Needed 200,000 times a year, this front half of a toy drone's tilting camera housing holds the camera module and takes knocks from ahead; z runs forward from the tilt axis, x left and y up. The rear half meets it at z 1.9 on an outline of 16.9 x 17.8 with corners cut by 2.8, and its 1.4 tapping screws reach 4.0 past that plane at (−5, 5.6) and (5, −5.6). The module has a board of 14.1 x 7.6 x 0.8 whose back is flush at z 1.9, a body 7.4 square to z 6.2 and a barrel of 8.4 diameter to z 9.8, while a round bezel of 16.6 diameter rests on the front at z 10 with a 10.8 spigot reaching 1.2 back; cheeks on both sides stand at least 17.6 apart.

The housing is a plain cup, open to the rear, so it moulds in ABS without slides. Walls are 1.2. It keeps the given 16.9 width, at least 0.35 clear of each cheek, and tapers from z 7.2 so that the round bezel covers nearly all of its front.

Four ribs, two at each side, end at z 2.7. The module's board rests on them with its ends, 1.25 deep, which sets the lens's distance without touching the barrel.

The front opening is 11.0 across, 0.1 all round the bezel's spigot for cement. Two bosses of 3.2 take the screws in 1.1 pilots 4.6 deep, longer than the 4.0 of screw that enters. They run out into two of the cut corners, which stiffens them, and stand about 0.15 clear of the board's long edges.

The model, in FreeCAD:

```python
"""Camera front."""

import FreeCAD as App
import Part
from FreeCAD import Vector
from math import radians, tan

WALL = 1.0
RIB_DRAFT = 0.6
PILOT_D = 1.1
PILOT_DEPTH = 4.6
BOSS_D = 3.2
CAMERA_W, CAMERA_H, CAMERA_CORNER, CAMERA_WALL = 16.9, 17.8, 2.8, 1.2
CAMERA_SEAM = 1.9
CAMERA_BROW = 7.2
CAMERA_FRONT = 10
SPIGOT_R = 5.5
CAMERA_SCREWS = [(-5.0, 5.6), (5.0, -5.6)]
SENSOR_BOARD = (14.1, 7.6, 0.8)


def span(middle, size):
    return middle - size / 2, middle + size / 2


def outline(points):
    """A closed wire through the points."""
    return Part.makePolygon([*points, points[0]])


def rectangle(x, y, z, r=0.0):
    """A rectangular wire between two x and two y at height z, with corners of radius r."""
    (x0, x1), (y0, y1) = x, y
    if not r:
        return outline([Vector(x0, y0, z), Vector(x1, y0, z), Vector(x1, y1, z), Vector(x0, y1, z)])
    up = Vector(0, 0, 1)
    return Part.Wire([
        Part.makeLine(Vector(x0 + r, y0, z), Vector(x1 - r, y0, z)),
        Part.makeCircle(r, Vector(x1 - r, y0 + r, z), up, 270, 360),
        Part.makeLine(Vector(x1, y0 + r, z), Vector(x1, y1 - r, z)),
        Part.makeCircle(r, Vector(x1 - r, y1 - r, z), up, 0, 90),
        Part.makeLine(Vector(x1 - r, y1, z), Vector(x0 + r, y1, z)),
        Part.makeCircle(r, Vector(x0 + r, y1 - r, z), up, 90, 180),
        Part.makeLine(Vector(x0, y1 - r, z), Vector(x0, y0 + r, z)),
        Part.makeCircle(r, Vector(x0 + r, y0 + r, z), up, 180, 270),
    ])


def block(x, y, z, draft=0.0, r=0.0):
    """A block between two x and two y at the first z, drafted inward toward the second z, with corners of radius r."""
    lean = abs(z[1] - z[0]) * tan(radians(draft))
    return lofted([
        rectangle((x[0] + less, x[1] - less), (y[0] + less, y[1] - less), level, r - less if r else 0)
        for level, less in zip(z, (0, lean))
    ])


def turned(profile, at=(0, 0)):
    """The profile [(r, z), ...] revolved about an axis along z."""
    face = Part.Face(outline([Vector(r, 0, z) for r, z in profile]))
    return face.revolve(Vector(0, 0, 0), Vector(0, 0, 1), 360).translated(Vector(*at, 0))


def lofted(wires):
    return Part.makeLoft(wires, True, True)


def both(*shapes):
    """The shapes on the right side and their mirror images on the left."""
    return [*shapes, *(shape.mirror(Vector(0, 0, 0), Vector(1, 0, 0)) for shape in shapes)]


def pilot(at, z, way, depth=PILOT_DEPTH):
    """The hole that a tapping screw enters at z, going forward (1) or back (-1), with its lead-in."""
    r = PILOT_D / 2
    return turned([(0, z - way), (r + 0.2, z - way), (r + 0.2, z), (r, z + way * 0.3), (r, z + way * depth), (0, z + way * depth)], at)


def camera_section(z, inset=0.0, corner=CAMERA_CORNER):
    x, y, c = CAMERA_W / 2 - inset, CAMERA_H / 2 - inset, corner - 0.59 * inset
    points = [(x, y - c), (x - c, y), (c - x, y), (-x, y - c), (-x, c - y), (c - x, -y), (x - c, -y), (x, c - y)]
    return outline([Vector(u, v, z) for u, v in points])


def camera_front(inset=0.0):
    return lofted([
        camera_section(CAMERA_SEAM - inset, inset),
        camera_section(CAMERA_BROW - 0.2 * inset, inset + 0.12),
        camera_section(CAMERA_FRONT - inset, 0.7 * inset + 1.2, CAMERA_CORNER + 1.6),
    ])


def corner_boss(at, z, d):
    """A boss that runs into the housing's cut corner."""
    boss = block((-d / 2, 8), span(0, d), z, -RIB_DRAFT, d / 2 - 0.1)
    return boss.rotated(Vector(0, 0, 0), Vector(0, 0, 1), 135 if at[0] < 0 else -45).translated(Vector(*at, 0))


seat = CAMERA_SEAM + SENSOR_BOARD[2]
bosses = [corner_boss(at, (CAMERA_SEAM, CAMERA_FRONT), BOSS_D) for at in CAMERA_SCREWS]
ribs = both(*[block((5.8, CAMERA_W), span(y, 1.2), (seat, CAMERA_FRONT), -RIB_DRAFT) for y in (-1.7, 1.7)])  # seat the module
limit = camera_front(WALL / 2)

front = camera_front().cut(camera_front(CAMERA_WALL))
front = front.multiFuse([shape.common(limit) for shape in bosses + ribs]).removeSplitter()
for at in CAMERA_SCREWS:
    front = front.cut(pilot(at, CAMERA_SEAM, 1))
front = front.cut(Part.makeCylinder(SPIGOT_R, WALL + 0.7, Vector(0, 0, CAMERA_FRONT - WALL - 0.6)))

result = front
Part.show(result)
```
